In a vacuum isolation valve, a 10 mm stem lifts a poppet by 25 mm at 100 mm/s. The part wanted closes the top of the valve body, guides the stem and carries the upper end of a bellows that seals it: 40 a year.

Heights are from the body's top face, which has a 54 mm bore and, around it, an O-ring groove from 58 to 64.8 mm across. The air cylinder above has a recess 68 mm across and 6 mm deep, with a vent to atmosphere in one side at +3. In the recess's roof an O-ring seals the stem against the cylinder's air; its groove, 13.3 mm across, is open below, and the part has to shut it. The bellows is 316L, 32 mm outside and 20 inside, with diaphragms 0.1 mm thick; its top lies at -5. The poppet's back rises to -30 when open. A bought bronze bush, 14 x 16 mm long, guides the stem.

Vacuum surrounds the bellows, atmosphere fills it, and that air must be free to move in and out.

The bellows settles the material: its thin diaphragm has to be welded on, so the bonnet is 316L too. A solid edge would draw the heat away from 0.1 mm of metal. The weld is therefore made on a lip 0.5 mm thick and 32 mm across, undercut behind to 28 mm.

A rim 67.9 mm across and 6 mm thick fills the cylinder's recess and covers the body's O-ring. Its top, bored only 11 mm, shuts the groove of the stem's O-ring. Under it a 53.9 mm spigot centres the part in the body.

The guide belongs close to the poppet, so it sits in a sleeve that hangs inside the bellows. The sleeve is 18 mm outside, 1 mm clear of the bellows all round, and ends at -26, 4 mm above the open poppet. Spigot, rim and guide seat are turned in one chucking, which keeps the stem square to the seat.

Each stroke moves about 11 cm³ of air. It leaves through a 3 mm hole in the sleeve above the guide, up the 11 mm bore, and out by a second 3 mm hole in the rim, level with the cylinder's vent. Nothing sets the round part's angle, and with the hole alone, 5° out, hole and vent would miss each other and the air would be trapped. The rim therefore has a groove 3.5 mm wide and 1.5 mm deep turned all round at +3, which joins them at any angle.

The model, in CadQuery:

```python
"""Bonnet. Closes the body, takes the bellows' upper end and holds the stem's guide.

z = 0 is the body's top face; only VALVE_Z1 (that face) and SEAT_Z (the valve's seat) are heights from the axis of the body's outlet.
"""

import cadquery as cq

VALVE_Z1 = 42
VALVE_BORE = 54
SEAT_Z = -23
POPPET_T = 10
ROD_D = 10
BONNET_D = 68
BONNET_T = 6
SPIGOT = 3
WELD_LIP = 2
LIP_T, LIP_ROOT = 0.5, 28  # the bellows' end diaphragms are welded rim to rim on undercut lips
GUIDE_D = 14
GUIDE_L = 16
GUIDE_Z = -26
BREATHER = 3
BREATHER_GROOVE = (3.5, 1.5)  # width, depth: round the rim, it joins the breather to the cylinder's vent at any angle
BELLOWS = (32, 20, VALVE_Z1 - SPIGOT - WELD_LIP - SEAT_Z - POPPET_T)  # outside, inside, fitted length


def turned(profile):
    """A profile of (diameter, z), revolved about z."""
    return (
        cq.Workplane("XZ")
        .polyline([(d / 2, z) for d, z in profile])
        .close()
        .revolve(360, (0, 0, 0), (0, 1, 0))
    )


lip, spigot, rim, shoulder = -SPIGOT - WELD_LIP, VALVE_BORE - 0.1, BONNET_D - 0.1, GUIDE_Z + GUIDE_L
wide, deep = BREATHER_GROOVE
low, high, root = (BONNET_T - wide) / 2, (BONNET_T + wide) / 2, rim - 2 * deep
bonnet = turned([
    (GUIDE_D, GUIDE_Z + 1), (GUIDE_D + 0.6, GUIDE_Z), (17, GUIDE_Z), (18, GUIDE_Z + 1), (18, lip), (BELLOWS[0], lip),
    (BELLOWS[0], lip + LIP_T), (LIP_ROOT, lip + LIP_T), (LIP_ROOT, -SPIGOT),
    (spigot - 1, -SPIGOT), (spigot, 0.5 - SPIGOT), (spigot, 0), (rim, 0),
    (rim, low), (root, low), (root, high), (rim, high), (rim, BONNET_T - 0.5), (rim - 1, BONNET_T),
    (ROD_D + 1, BONNET_T), (ROD_D + 1, shoulder), (GUIDE_D, shoulder),
])
breathers = (
    cq.Workplane("YZ")
    .pushPoints([(0, BONNET_T / 2), (0, (lip + shoulder) / 2)])
    .circle(BREATHER / 2)
    .extrude(-BONNET_D / 2)
)
bonnet = bonnet.cut(breathers)  # the bellows breathes past the guide

result = bonnet
```
